A toy robot runs on two short axles, one driven and one trailing, and the same piece should serve for both.

Distances are from the axle's middle:
- Two moulded wheels, each 3.6 mm wide with a 1.98 mm bore, sit with their inner faces at 8.4 mm on either side and must turn with the axle.
- On the driven axle a gear with a 2.48 mm bore sits between 2.9 and 6.4 mm on one side. It must not slip or creep inward.
- Plain bearings of 2.65 mm bore lie on both sides, at 6.6 to 8.1 mm on the driven axle and at 6.4 to 8 mm on the trailing one. Between the trailing axle's bearings there is a clear bore of 3.4 mm.
- The load is 3.1 N of weight and 87 mN·m at stall, at up to 208 rpm.
- Damp floors are possible.
- Yearly need: 200,000.

Everything on this axle is pressed on, and the line has no time to gauge positions, so the axle itself sets them. It has three diameters: 3 mm in the middle, 2.5 mm out to 8.4 mm, and 2 mm at the ends. The gear slides over the thin end and stops against the collar at 2.9 mm. Each wheel stops at its shoulder at 8.4 mm, clear of the bearing's outer face by 0.3 mm on the driven axle and 0.4 mm on the trailing one.

The 2.5 mm steps also run in the bearings, with 0.15 mm of play. If one wheel takes the whole stall torque, its 2 mm end sees 16 × 87/(π × 2³) = 55 MPa, low for steel.

At 200,000 a year I cold head it from low-carbon wire, knurl it under gear and wheels, and nickel plate it against damp. The gear's knurl ends at 5.5 mm: when the trailing axle floats by 0.4 mm, it reaches 5.9 mm and stays 0.5 mm short of the bearing.

Chamfered ends lead into the wheels' bores, but not into the gear's: that meets a square edge at 8.4 mm, 0.02 mm wider than itself, which can shave it. A chamfer on that edge would narrow the wheels' shoulder, which is only 0.25 mm wide, so I have asked the gear's designer for a lead-in of 0.1 mm a side at the end of the bore that goes on first. Its mouth is then 2.68 mm wide and clears the edge by 0.09 mm all round. The collar still overlaps the gear by 1.5 − 1.34 = 0.16 mm all round.

The model, in CadQuery, which leaves out the knurls:

```python
"""Drive axle."""

import cadquery as cq

SHAFT_D = 2
SEAT_D = 2.5
COLLAR_D = 3
TYRE_X = 8.4
TYRE_WIDTH = 3.6
MITRE_TOE = 2.9


def shaft_profile(start, *steps):
    """A shaft with chamfered ends; each step is a diameter and the height at which it ends."""
    ends = [start] + [z for _, z in steps]
    first, *middle, last = [(d / 2, z) for k, (d, _) in enumerate(steps) for z in ends[k:k + 2]]
    return [(0, start), (first[0] - 0.2, start), (first[0], start + 0.3), *middle, (last[0], last[1] - 0.3), (last[0] - 0.2, last[1]), (0, last[1])]


DRIVE_AXLE = shaft_profile(-TYRE_X - TYRE_WIDTH, (SHAFT_D, -TYRE_X), (SEAT_D, -MITRE_TOE), (COLLAR_D, MITRE_TOE), (SEAT_D, TYRE_X), (SHAFT_D, TYRE_X + TYRE_WIDTH))

result = cq.Workplane("XZ").polyline(DRIVE_AXLE).close().revolve(360, (0, 0), (0, 1))
```
